Behind a window in a breaker's cover, 24 mm wide and 13 mm high, one of two flags must show whether the contacts are open or shut. The part turns on a 7 mm shoulder screw, 6.2 mm long, on a steel plate level with the window's left edge. The window's middle is level with the pivot, and the cover's inner face is 24 mm in front of it. A link moves this part by an M5 screw 20 mm from the pivot. With the contacts open that screw stands 45° up and forward; closing pulls it a quarter turn over to the rear. Only the flags' own inertia loads it, but closing takes about 60 ms. 300 a year.

The link gives a quarter turn, so the two flags sit 90° apart: one faces the window now, the other points down and swings up. Each is 24 mm wide, 12 mm high and 3 mm thick, on a spoke whose face is 21 mm from the pivot. Its corners sweep at 21.8 mm, 2.2 mm inside the cover. At 12 mm high it leaves 0.5 mm of the window uncovered above and below.

The flags stand out sideways from 6 mm spokes, which is awkward to cut from sheet. Printed in PA12 the whole thing is one light piece, and 300 a year need no mould. But one print has one colour, and with two flags alike the window can't tell open from shut. So before the part is fitted, the 24 x 12 mm face of the flag that stands at the window with the contacts open is painted green, and that of the other flag red, both over a primer for plastics. The green one is the flag nearer the link's screw. Primer and paint add about 0.1 mm, which leaves 2.1 mm to the cover.

The hub is 6 mm thick with a 7.2 mm bore, so it turns freely on the shoulder. At the link the material grows to 8 mm, with a 6.4 mm hole for a heat-set M5 insert, because a thread cut in nylon would wear.

The part in build123d (millimetres):

```python
"""State drum. Carries the red and the green flag, a quarter turn apart.

Drawn with the contacts open: x points to the rear, y up, and z runs along the pivot from the hub's face at the steel plate.
"""

import math
from build123d import *

def polar(radius, angle, about=(0, 0)):
    return about[0] + radius * math.cos(math.radians(angle)), about[1] + radius * math.sin(math.radians(angle))


def heading(a, b):
    return math.degrees(math.atan2(b[1] - a[1], b[0] - a[0]))


def rel(point, origin):
    return point[0] - origin[0], point[1] - origin[1]


def turned(point, angle, to=(0, 0)):
    """A lever's point, once the lever is turned by angle and its pivot is put at `to`."""
    return polar(math.hypot(*point), heading((0, 0), point) + angle, to)


FLAG_Z = 221
STATE_FLAG = (27, FLAG_Z)
FLAG_PIN = polar(20, 135, STATE_FLAG)
CUT = Mode.SUBTRACT


def across(axis, at):
    """The sketch plane square to an axis: x gives (y, z), y gives (x, z), z gives (x, y)."""
    return {"x": Plane.YZ.offset(at), "y": Plane.XZ.offset(-at), "z": Plane.XY.offset(at)}[axis]


def prism(axis, sketch, start, end, mode=Mode.ADD, taper=0):
    """Extrudes a sketch along an axis."""
    way = Vector(*[float(axis == a) for a in "xyz"]) * math.copysign(1, end - start)
    extrude(across(axis, start) * sketch, amount=abs(end - start), dir=way, taper=taper, mode=mode)


def bosses(axis, points, d, start, end, mode=Mode.ADD, taper=0):
    with BuildSketch() as rounds:
        with Locations(*points):
            Circle(d / 2)
    prism(axis, rounds.sketch, start, end, mode, taper)


def holes(axis, points, d, start, end):
    bosses(axis, points, d, start, end, CUT)


def barrel(d, start, end, mode=Mode.ADD):
    """A round step on the piece's own z axis."""
    bosses("z", [(0, 0)], d, start, end, mode)


def outline(*points, mode=Mode.ADD):
    """A polygon in the open sketch."""
    area = sum(a[0] * b[1] - a[1] * b[0] for a, b in zip(points, points[1:] + points[:1]))
    Polygon(*(points if area > 0 else points[::-1]), align=None, mode=mode)


def arm(a, ra, b, rb, mode=Mode.ADD):
    """A lever's arm in the open sketch: two round ends and their tangents."""
    lean = math.degrees(math.acos((ra - rb) / math.dist(a, b)))
    way = heading(a, b)
    a1, b1, b2, a2 = polar(ra, way - lean, a), polar(rb, way - lean, b), polar(rb, way + lean, b), polar(ra, way + lean, a)
    rim = [Edge.make_line(a1, b1), Edge.make_three_point_arc(b1, polar(rb, way, b), b2), Edge.make_line(b2, a2), Edge.make_three_point_arc(a2, polar(-ra, way, a), a1)]
    add(Face(Wire(rim)), mode=mode)


SHOULDER_D = 7
FLAG_W, FLAG_TURN, INSERT_D = 24, 90, 6.4

pin = rel(FLAG_PIN, STATE_FLAG)
with BuildPart() as drum:
    with BuildSketch():
        arm((0, 0), 8, pin, 6)
        for way in (180, 180 + FLAG_TURN):
            outline(*[turned(p, way) for p in ((0, -6), (21, -6), (21, 6), (0, 6))])
    extrude(amount=6)
    with BuildSketch():
        for way in (180, 180 + FLAG_TURN):
            outline(*[turned(p, way) for p in ((18, -6), (21, -6), (21, 6), (18, 6))])
    extrude(amount=FLAG_W)  # the face at 180 degrees is painted green for open, the one at 270 red for shut
    bosses("z", [pin], 11, 6, 8)
    barrel(SHOULDER_D + 0.2, 0, 6, CUT)
    holes("z", [pin], INSERT_D, 0, 8)

result = drum.part
```
